The patient sits on a low pad behind a knee exerciser, and this is the stiff layer under its 24 mm foam, with all places measured from the middle of its front edge. A 1 mm vinyl cover goes round foam and board and is stapled under the board's edge. A steel bracket is fixed from below by M4 screws 33 and 69 mm back and 80 mm to each side, and eight rubber feet, 7 mm high, stand in pairs 35, 155, 365 and 605 mm back, at 45, 90, 110 and 130 mm to each side. It carries 1,000 N, must be under 290 mm wide in front so that the other leg can lie alongside and at least 360 mm at the rear, within 700 x 430 mm; 1,500 a year, indoors.

Plywood suits a large flat piece that takes pressed-in nuts, and a router cuts its outline and holes from the sheet. The board is 668 mm long and widens from 274 mm in front to 406 mm at the rear, with rounded corners.

Thickness is 6 mm. The longest gap from one pair of feet to the next is 240 mm. With 1,000 N spread over it and 300 mm of width working, the stress is 1,000 x 240/8/1,800 = 17 MPa. The sag is about 5 mm at a stiffness of 7,000 MPa, inside the feet's 7 mm. If it sags further, the floor carries it.

The screws need steel threads, so four 5.5 mm holes take M4 tee nuts from above, where the foam covers them.

The part in build123d (millimetres):

```python
"""Seat board, its underside at z = 0. x counts from the exerciser's far end, so the middle of the board's front edge lies at (975, 0)."""

import math
from build123d import *

SIDES = (-1, 1)  # near side, far side
SEAT_X = (974, 1544, 1644)
SEAT_Y = (138, 204)
SEAT_R = 16
PLY = 6
VINYL = 1
SEAT_STRAP_Y = 80
SEAT_SCREW_X = (1008, 1044)


def polar(radius, degrees, about=(0, 0)):
    return (about[0] + radius * math.cos(math.radians(degrees)), about[1] + radius * math.sin(math.radians(degrees)))


def run(nodes, shift=0, closed=False):
    """Straights and arcs round nodes (x, y, radius), as a belt runs round pulleys: a positive radius turns left, 0 is a corner."""
    pairs = list(zip(nodes, nodes[1:] + nodes[:1] if closed else nodes[1:]))
    ways = [math.degrees(math.atan2(b[1] - a[1], b[0] - a[0]) - math.asin((b[2] - a[2]) / math.dist(a[:2], b[:2]))) for a, b in pairs]
    touch = lambda node, way: polar(node[2] - shift, way - 90, node)
    spans = []
    for k, ((a, b), way) in enumerate(zip(pairs, ways)):
        spans.append((touch(a, way), touch(b, way)))
        if b[2] and (closed or k < len(pairs) - 1):
            after = ways[(k + 1) % len(ways)]
            turn = (after - way) % math.copysign(360, b[2])
            spans.append((touch(b, way), touch(b, way + turn / 2), touch(b, after)))
    return spans


def face_of(spans):
    with BuildSketch() as sketch:
        with BuildLine():
            for span in spans:
                Line(*span) if len(span) == 2 else ThreePointArc(*span)
        make_face()
    return sketch.sketch


def outline(*nodes):
    """A closed outline, anticlockwise round its nodes."""
    return face_of(run(list(nodes), closed=True))


def rounded(*points, closed=False):
    """Nodes for a line through points (x, y, radius of the corner there)."""
    nodes = []
    for k, (x, y, radius) in enumerate(points):
        if not radius:
            nodes.append((x, y, 0))
            continue
        before, after = points[k - 1], points[(k + 1) % len(points)]
        way = math.degrees(math.atan2(y - before[1], x - before[0]))
        turn = (math.degrees(math.atan2(after[1] - y, after[0] - x)) - way + 180) % 360 - 180
        radius = math.copysign(radius, turn)
        nodes.append((*polar(radius / math.cos(math.radians(turn / 2)), way + turn / 2 + 90, (x, y)), radius))
    return nodes


def seat_plan(inset):
    (x0, x1, x2), (y0, y1) = SEAT_X, SEAT_Y
    slant = math.atan2(y1 - y0, x1 - x0)
    half = [(x0 + inset, inset / math.cos(slant) - inset * math.tan(slant) - y0, max(SEAT_R - inset, 2)), (x1 + inset * math.tan(slant / 2), inset - y1, 100 - inset), (x2 - inset, inset - y1, max(SEAT_R - inset, 2))]
    return outline(*rounded(*half, *[(x, -y, r) for x, y, r in half[::-1]]))


SEAT_SCREWS = [(x, s * SEAT_STRAP_Y) for s in SIDES for x in SEAT_SCREW_X]
TEE_NUT_HOLE = 5.5

with BuildPart() as board:
    with BuildSketch():
        add(seat_plan(VINYL))
        with Locations(*SEAT_SCREWS):
            Circle(TEE_NUT_HOLE / 2, mode=Mode.SUBTRACT)
    extrude(amount=PLY)

result = board.part
```
